- A welding torch hangs on a bracket that is screwed to the flat side of a round adapter. The adapter ends too soon, and the bracket's heel needs support just below it.
- Datum: the adapter's axis and its end face.
- Adapter: 38 across, with four M5 threads, 10 deep, on a 20 x 20 square about the axis.
- Bracket: 25 wide. Its back lies in the plane of the adapter's flat, 16 from the axis and square to the thread pattern, and runs to 4 below the end face.
- Load: the heel presses toward the axis with up to 110 N.
- Spatter and heat from the arc.
- 300 a year.

All this part does is carry the adapter's flat a little further down, so a flat plate under the end face is enough. It is 32 mm square: each edge lies 16 mm from the axis, level with the flat, and any of the four can face the bracket.

It is 4 mm thick, as far as the bracket's back runs. With 4 mm corner radii the straight edge is 24 mm long, nearly the bracket's width and wider than the adapter's own flat. Even on 3.5 mm of that height, 110 N gives only 1.3 MPa.

Four 5.5 mm holes take M5 screws. Their clearance lets the plate be pushed up to the bracket before it is tightened.

Laser-cut stainless 304 needs only tumbling, and there is no coating for spatter to burn off.

The part in CadQuery (millimetres):

```python
"""Heel plate. It props the bracket's heel, below the adapter's flat.
The adapter's axis is the z axis; z = 0 is its end face, and z runs down from there, away from the adapter."""

import cadquery as cq

ADAPTER_FLAT = 16
HEEL_T, HEEL_HOLES = 4, (20, 20)
CLEAR = {2.5: 2.9, 3: 3.4, 4: 4.5, 5: 5.5, 6: 6.6, 8: 9, 10: 11}

plate = (
    cq.Workplane("XY")
    .rect(2 * ADAPTER_FLAT, 2 * ADAPTER_FLAT)
    .extrude(HEEL_T)
    .edges("|Z")
    .fillet(4)
    .faces(">Z")
    .workplane(origin=(0, 0, HEEL_T))
    .rarray(*HEEL_HOLES, 2, 2)
    .hole(CLEAR[5])
)

result = plate
```
